- Carries a joint's motor rotor and drives its gear at up to 3,030 rpm and 2.1 N m.
- Datum: the joint's origin; z runs along the axis.
- Wave generator: bore 24 mm, z = -59 to -49.5. It thrusts 120 N either way.
- Shaft seal for 22 mm, z = -64 to -60.
- Bearings 25 × 37 × 7 mm from z = -24 and z = 10. The upper one's outer ring is fixed and takes the thrust.
- Rotor: bore 30 mm, z = -12 to 5.
- Brake pack, z = 20.25 to 25: springs and two washers for a 22 mm shaft. The washers must turn with it, at 1.6 N m.
- Encoder hub: bore 21 mm, z = 30.3 to 37.
- A 15 mm tube runs through the middle and turns 101 times slower.
- 9,000 a year.

A tube inside and seven seats outside leave little wall, so I choose 42CrMo4, turned with all seats true to one axis. The 17 mm bore clears the tube by 1 mm all round.

Diameters fall from the rotor's collar towards both ends, so each piece slides on from its own end. The rotor is bonded on a seat 0.04 mm under its bore radius. The wave generator sits on a press fit of 0.018 mm on the radius, and needs no key.

A shoulder under the upper bearing and a circlip groove above it carry the 120 N both ways. A second groove closes the brake pack.

Two flats, 20.4 mm across, drive the washers. They leave the thinnest wall, 1.7 mm, where the brake's 1.6 N m gives only about 1.9 MPa of shear.

The model, in CadQuery:

```python
"""Large motor shaft."""

import math
import cadquery as cq

out = 68  # outside of the housing
hub = 8  # output flange
ring_t = 10.5  # circular spline
stack, rotor_bore = (-10, 3), 15  # motor
journal, bearing_w, bearing_z = 12.5, 7, -24  # 6805 bearings
cam_bore, neck, groove, clip, bore, seal_w = 12, 11, 10.5, 1.2, 8.5, 4  # shaft
cones, cone_t, cone_rise = 3, 0.5, 0.25  # disc springs: 340 N, so the brake slips at 1.6 N m
ring_z = hub - out  # the circular spline's face
nose = ring_z - seal_w + 0.5  # the motor shaft's lower end
cone_h = cones * cone_t + cone_rise  # the nested disc springs as fitted
LEAD, SLIP, BOND, TIGHT = 0.5, 0.015, 0.04, 0.01  # lead-in; radial play of a pilot and of a glued seat; a bearing's press, on the diameter
DRIVE_TIGHT = 0.018
REGISTER_Z = 10
bearing_roof = REGISTER_Z + bearing_w
JOURNAL_GROOVE = 11.95
CLIP_PLAY = 0.1
BRAKE_Z = 22
FRICTION_T = 0.5
STAR_T = 2
FLAT_DEPTH = 0.8
FLAT_Z, CLIP_Z = BRAKE_Z - 0.3, BRAKE_Z + 2 * FRICTION_T + STAR_T
HUB_Z = 30.3
SHAFT_TOP = 37


def chamfered(points):
    """An outline in which each corner (r, z, c) is broken by c."""
    out = []
    for before, p, after in zip(points[-1:] + points[:-1], points, points[1:] + points[:1]):
        if len(p) == 2:
            out.append(p)
            continue
        for q in (before, after):
            share = p[2] / math.dist(p[:2], q[:2])
            out.append((p[0] + (q[0] - p[0]) * share, p[1] + (q[1] - p[1]) * share))
    return out


def motor_shaft_profile():
    collar, abut, above = rotor_bore + 1.5, journal + 1, bearing_z + bearing_w
    cam, rotor, seat = ring_z + 1, rotor_bore - BOND, journal + TIGHT / 2
    return [(bore, nose), (neck, nose, LEAD), (neck, cam), (cam_bore + DRIVE_TIGHT, cam, 0.3), (cam_bore + DRIVE_TIGHT, cam + ring_t - 1),
            (seat, cam + ring_t - 1, 0.2), (seat, above), (abut, above), (abut, above + 1), (collar, above + 1), (collar, stack[0] - 2),
            (rotor, stack[0] - 2), (rotor, stack[1] + 2, 0.2), (abut, stack[1] + 2), (abut, REGISTER_Z), (seat, REGISTER_Z), (seat, BRAKE_Z - cone_h, 0.3),
            (neck - SLIP, BRAKE_Z - cone_h), (neck - SLIP, CLIP_Z - CLIP_PLAY), (groove, CLIP_Z - CLIP_PLAY), (groove, CLIP_Z + clip), (neck - SLIP, CLIP_Z + clip),
            (neck - SLIP, HUB_Z), (neck - 0.5 - SLIP, HUB_Z), (neck - 0.5 - SLIP, SHAFT_TOP, 0.3), (bore, SHAFT_TOP)]


shaft = (
    cq.Workplane("XZ")
    .polyline(chamfered(motor_shaft_profile()))
    .close()
    .revolve(360, (0, 0, 0), (0, 1, 0))
)

# for the circlip over the fixed bearing
clip_groove = (
    cq.Workplane("XY", origin=(0, 0, bearing_roof))
    .circle(journal + 1)
    .circle(JOURNAL_GROOVE)
    .extrude(clip + CLIP_PLAY)
)

# What the two flats, which drive the friction washers, take off the shaft.
two_flats = (
    cq.Workplane("XY", origin=(0, 0, FLAT_Z))
    .rarray(1, 2 * (neck - FLAT_DEPTH + 2), 1, 2)
    .rect(2 * neck, 4)
    .extrude(SHAFT_TOP - FLAT_Z)
)

result = shaft.cut(clip_groove).cut(two_flats)
```
